The rover's battery goes in and out through an opening in the deck. We need its cover.

The deck has a recess for it, 306.8 x 250.8 mm and 3 mm deep, with corners of about 8 mm radius. Taking the recess's middle as datum, y to the rear, a 12 mm ledge round the edge has M4 threads at x ±147, y -100, 0 and 100, and at x ±60, y ±119. Just inside the ledge a foam seal presses up from below.

As the arm turns, a braided cable loop slides over the front part of the cover, so nothing there may catch it. The cover also carries a bought bridge handle with two M6 screws, 112 mm apart, to lift it by. The battery's top is 19 mm below the deck recess's floor. Rain and mud lie on it. Three a year.

The cable loop asks for a flush top, so the cover is a flat plate that fills the recess: 306 x 250 mm and 3 mm thick, with 0.4 mm of gap all round. It is cut by laser from 6061 and painted, with its edges broken for hands and for the braid.

Ten countersunk M4 screws hold it. Their heads need 2.25 mm of depth, so they sit flush and leave 0.75 mm of plate below. The screws pull the cover onto the ledge, not onto the foam, so the seal's squeeze doesn't depend on how hard they are tightened. The price is ten screws to undo for each battery change.

The handle's two 6.6 mm holes are on the centre line, at y -14 and 98. That keeps the one raised thing mostly in the rear half, away from the front edge where the loop slides. But both holes lie inside the foam seal, and through the 0.3 mm of gap round a bare screw rain would seep onto the battery. So the handle's feet and its two screws, heads and shanks, are bedded in sealant when it is fitted; it stays on the cover at a battery change, so this is done once.

The model, in FreeCAD:

```python
"""Battery hatch."""

import FreeCAD as App
import Part
from FreeCAD import Vector

CLEAR = {3: 3.4, 4: 4.5, 5: 5.5, 6: 6.6, 8: 9, 10: 11}
DOWN = Vector(0, 0, -1)


def grid(xs, ys):
    return [(x, y) for x in xs for y in ys]


def both(v):
    return -v, v


def at(points, z=0):
    return [Vector(x, y, z) for x, y in points]


def rods(points, d, length, way=DOWN):
    """Cylinders that start at the points and run the given way."""
    return [Part.makeCylinder(d / 2, length, p, way) for p in points]


def countersunk(shape, points, d, depth, way=DOWN):
    """For ISO 10642 heads."""
    shape = shape.cut(rods(points, CLEAR[d], depth, way))
    heads = [
        Part.makeCone(1.125 * d, CLEAR[d] / 2, 1.125 * d - CLEAR[d] / 2, p, way)
        for p in points
    ]
    return shape.cut(heads)


def block(xs, ys, zs, r):
    """A box between the given limits, its upright edges rounded by r."""
    box = Part.makeBox(
        xs[1] - xs[0], ys[1] - ys[0], zs[1] - zs[0], Vector(xs[0], ys[0], zs[0])
    )
    upright = [e for e in box.Edges if e.BoundBox.ZLength > (zs[1] - zs[0]) / 2]
    return box.makeFillet(r, upright)


BATTERY_Y = 146
HATCH = (306, 250)
HATCH_T = 3
HATCH_BOLTS = grid(both(147), (-100, 0, 100)) + grid(both(60), both(119))
DECK_HANDLE_YS = (132, 244)


def hatch():
    """A flush plate with countersunk holes."""
    plate = block(both(HATCH[0] / 2), both(HATCH[1] / 2), (-HATCH_T, 0), 8)
    return countersunk(plate, at(HATCH_BOLTS), 4, HATCH_T)


def make_battery_hatch():
    handle = [Vector(0, y - BATTERY_Y, 0) for y in DECK_HANDLE_YS]
    return hatch().cut(rods(handle, CLEAR[6], HATCH_T))  # inside the seal: the handle's feet and screws are bedded in sealant


result = make_battery_hatch()
Part.show(result)
```
